The swimmer's tail needs a fin at its end that pushes water and looks like a lionfish's: see-through, with two lobes. It is clamped and bonded between two silicone halves, in a slot 0.5 mm thick that starts at X 104 and ends with the halves, on the axis at X 143.5. X is aft from the tail's root, Y up from its axis. At X 104 the halves reach Y ±61.

The halves meet each other through the fin at four round bosses, 6.4 mm across, at (114, ±51) and (126, ±36). Two alignment pegs of 3 mm pass at (135.3, ±12). The tail swings 25 degrees each way, and at worst the water pushes with about 2 N. The fish's length limit allows X up to 290. Sea water; two needed a year.

A clear fin that springs back in sea water suggests PET sheet. At 0.5 mm it fills the slot and still flexes under a couple of newtons, so the tip trails the stroke. Laser cutting gives any outline without a tool.

The front edge is straight at X 104 and runs from Y 58 to -60, so both corners stay covered by the halves. From there the sheet spreads to about 170 mm high. The upper lobe is the larger and reaches about X 211, some 68 mm past the rubber's end. The outer corners have radii of 35 to 50 mm, which leaves no points for a hand to meet.

Four 7 mm holes let the halves bond through the sheet, and that locks it against being pulled out. The peg holes are 3.6 mm, loose enough for the pegs to line up the halves and not the blade.

The model, in build123d:

```python
"""Tail blade."""

from functools import cache
from build123d import *

LEFT, RIGHT = 1, -1
SIDES = (LEFT, RIGHT)
PLAY = 0.3  # round each peg
CENTRE_T = 0.5
BLADE_FRONT = 104
BLADE = [(BLADE_FRONT, 58), (132, 87, 45), (205, 89, 42), (213, 30, 50), (192, -4, 16), (203, -30, 35), (178, -80, 50), (124, -83, 35), (BLADE_FRONT, -60)]
BLADE_KEYS, BLADE_KEY_D = [(114, 51), (126, 36)], 7  # the halves bond to each other through the blade
PEG_AT = (135.3, 12)
PEG_D = 3


def outline(corners):
    """A face through corners (x, y), or (x, y, radius) where they are round."""
    with BuildSketch() as sketch:
        with BuildLine():
            Polyline([c[:2] for c in corners], close=True)
        make_face()
        for x, y, radius in (c for c in corners if len(c) == 3):
            fillet(sketch.vertices().sort_by_distance((x, y, 0))[0], radius)
    return sketch.sketch.face()


def blade_keys():
    return [(x, way * y) for x, y in BLADE_KEYS for way in SIDES]


@cache
def make_blade():
    with BuildPart() as blade:
        with BuildSketch():
            add(outline(BLADE))
            with Locations(*blade_keys()):
                Circle(BLADE_KEY_D / 2, mode=Mode.SUBTRACT)
            with Locations(*[(PEG_AT[0], way * PEG_AT[1]) for way in SIDES]):
                Circle(PEG_D / 2 + PLAY, mode=Mode.SUBTRACT)
        extrude(amount=CENTRE_T)
    return blade.part


result = make_blade()
```
